When a pool robot's lid is shut, one seal must part three spaces: the pump's outlet, the filter basket and the water outside. Design that seal; it stays on the lid.
- The lid's flat underside stops 3.5 mm above the surfaces to be sealed, which all lie in one plane.
- Pump: a ring-shaped face, radii 31.5 to 38.5 mm.
- Basket, its centre 96 mm behind the pump's: an upright edge about 2 mm wide, 179 × 89 mm outside with cut corners. Round it, across a gap, is the deck's own edge, from 196 × 106 to 201.4 × 111.4 mm.
- The owner closes the lid with one hand, so it must yield easily.
- Pressure differences are about 10 kPa; the robot works down to 5 m under water, which also floods the room under the lid.
- Chlorinated water; hundreds of openings.
- 20,000 a year.

All faces lie in one plane, so a flat sheet will do, and a steel-rule die cuts it in one stroke without a mould. Foam yields to a hand where solid rubber of this length would hold the lid up. The sheet is 5 mm thick and squeezed to 3.5 mm, by 30%. It has open cells, and a self-adhesive back that keeps it on the lid. Closed cells would be tighter near the surface, but 5 m down the pressure rises from 1 to 1.5 bar and shrinks their gas to two thirds: as the glue holds the sheet's length and width, nearly all of that comes off its thickness, and even unsqueezed it would be little thicker than 3.5 mm and hardly press on the edges. Open cells keep their thickness but let some water seep through, so the foam must be fine-celled; how much it passes at 10 kPa is still to be measured.

One piece in the form of an eight serves both openings and can't be fitted in the wrong order. Round the pump it has a radius of 41 mm and a 67 mm hole, so it covers the outer 5 mm of the ring's face. Round the basket it measures 203 × 113 mm outside, with a window of 171 × 81 mm. That strip is wide enough to bear on the basket's edge and the deck's edge together, and bridges the gap through which water would otherwise pass the filter.

The part in FreeCAD (millimetres):

```python
"""Lid gasket, not yet squeezed, with its underside on z = 0.

The pump's centre is at x = 0, y = 109, the basket's at x = 0, y = 205; +y points to the robot's rear, +x to its left.
"""

import math
import FreeCAD as App
import Part
from FreeCAD import Vector

WALL = 2.5
INTAKE_Y = 205
BAY_PLAY = 1.2
GASKET_T, GASKET_R, GASKET_INSET = 5, 41, 11.5  # squeezed to 3.5
PUMP_Y = 109
DUCT_BORE = 68
BASKET_X = 97
BASKET_L = 104
BASKET_CORNER = 17


def tan(degrees):
    return math.tan(math.radians(degrees))


def both_sides(half):
    """An outline that is symmetric about x = 0, from its left half."""
    return half + [(-x, *rest) for x, *rest in reversed(half) if x]


def outline(corners):
    """A face through corners (x, y, radius)."""
    points = [Vector(x, y, 0) for x, y, radius in corners]
    edges, ends = [], []
    for k, (x, y, radius) in enumerate(corners):
        tip = points[k]
        come = (tip - points[k - 1]).normalize()
        go = (points[(k + 1) % len(points)] - tip).normalize()
        turn = math.atan2(come.cross(go).z, come.dot(go))
        left = Vector(0, 0, 1).cross(come + go).normalize()
        run, sag = radius * math.tan(abs(turn) / 2), radius * (1 / math.cos(turn / 2) - 1)
        ends.append((tip - come * run, tip + left * math.copysign(sag, turn), tip + go * run))
    for this, following in zip(ends, ends[1:] + ends[:1]):
        edges.append(Part.Arc(*this).toShape())
        edges.append(Part.LineSegment(this[-1], following[0]).toShape())
    return Part.Face(Part.Wire(edges))


def gasket_plan():
    """A figure of eight, round the pump's mouth and the basket's opening: its outline, and its hole over the basket."""
    x, y, r = BASKET_X + BAY_PLAY + WALL + 0.8, BASKET_L / 2 + BAY_PLAY + WALL + 0.8, GASKET_R
    edge = [(r, PUMP_Y - r, r - 0.5), (r, INTAKE_Y - y, 3), (x, INTAKE_Y - y, 16), (x, INTAKE_Y + y, 16.5)]
    return both_sides(edge), [(x, INTAKE_Y + y, 2) for x, y in basket_plan(GASKET_INSET)]


def basket_plan(inset=0):
    x, y, corner = BASKET_X - inset, BASKET_L / 2 - inset, BASKET_CORNER - inset * (1 - tan(22.5))
    return both_sides([(x - corner, -y), (x, corner - y), (x, y - corner), (x - corner, y)])


edge, window = gasket_plan()
gasket = outline(edge).extrude(Vector(0, 0, GASKET_T))
gasket = gasket.cut(outline(window).extrude(Vector(0, 0, GASKET_T)))
gasket = gasket.cut(Part.makeCylinder((DUCT_BORE - 1) / 2, GASKET_T, Vector(0, PUMP_Y, 0)))

result = gasket
Part.show(result)
```
